- A sprung pin that throws a small rear door ajar as soon as its bolt is drawn, so no hand is needed.
- Datum: inner face of the door seat, z towards the door.
- Door seat: 2.5 mm thick, with a 3.25 mm hole for the pin.
- Shut door's underside: z 5.5. The pin must follow it for 11 mm, then stop and stay captive.
- Well in the frame behind the seat: 4.7 mm across at its bottom, at z -41.
- Spring in that well: 4.2 mm outside, 0.3 mm wire, 68 mm free length, 0.042 N/mm.
- The door's hinges resist with 0.75 N at the pin; a push of about 1.7 N when shut is wanted.
- Damp kitchen air, a few openings a week, 20,000 a year.

A thin pin with one collar suits cold heading: one blow points the ends, a second upsets the collar. I use 304 stainless, as the nose shows whenever the door is open.

The pin is 3 mm across, which slides in the seat's 3.25 mm hole and passes inside the spring's 3.6 mm bore. The collar, 4.5 x 1.5 mm, fits the well and carries the spring. With the door shut it lies 11 mm under the seat, so it stops the pin after exactly that travel and can't follow it out.

That position leaves the spring 28.5 mm long: (68 - 28.5) x 0.042 = 1.7 N. Fully out it still gives 1.2 N against the hinges' 0.75.

The spring is long and slender, so a 22 mm stem guides it from inside, as the well does from outside. The stem ends 6.5 mm above the well's floor when shut. Both tips are chamfered for assembly.

CAD program (CadQuery, mm):

```python
"""Door kicker. The door seat's inner face, the brief's z 0, lies at z 103 here; z points towards the door."""

import cadquery as cq

RIM = 103
DOOR_FACE = 111
DOOR_WALL = 2.5
KICK = 11
KICKER_D, KICKER_COLLAR, KICKER_STEM = 3, (4.5, 1.5), 22


def kicker_profile():
    """As the shut door holds it: a stem in the spring, a collar that stops on the door seat, and a nose on the door."""
    r, (collar_d, thick), top, tip = KICKER_D / 2, KICKER_COLLAR, RIM - KICK, DOOR_FACE - DOOR_WALL
    end = top - thick - KICKER_STEM
    return [(0, end), (r - 0.4, end), (r, end + 0.4), (r, top - thick), (collar_d / 2, top - thick), (collar_d / 2, top), (r, top), (r, tip - 0.6), (r - 0.6, tip), (0, tip)]


result = cq.Workplane("XZ").polyline(kicker_profile()).close().revolve(360, (0, 0), (0, 1))
```
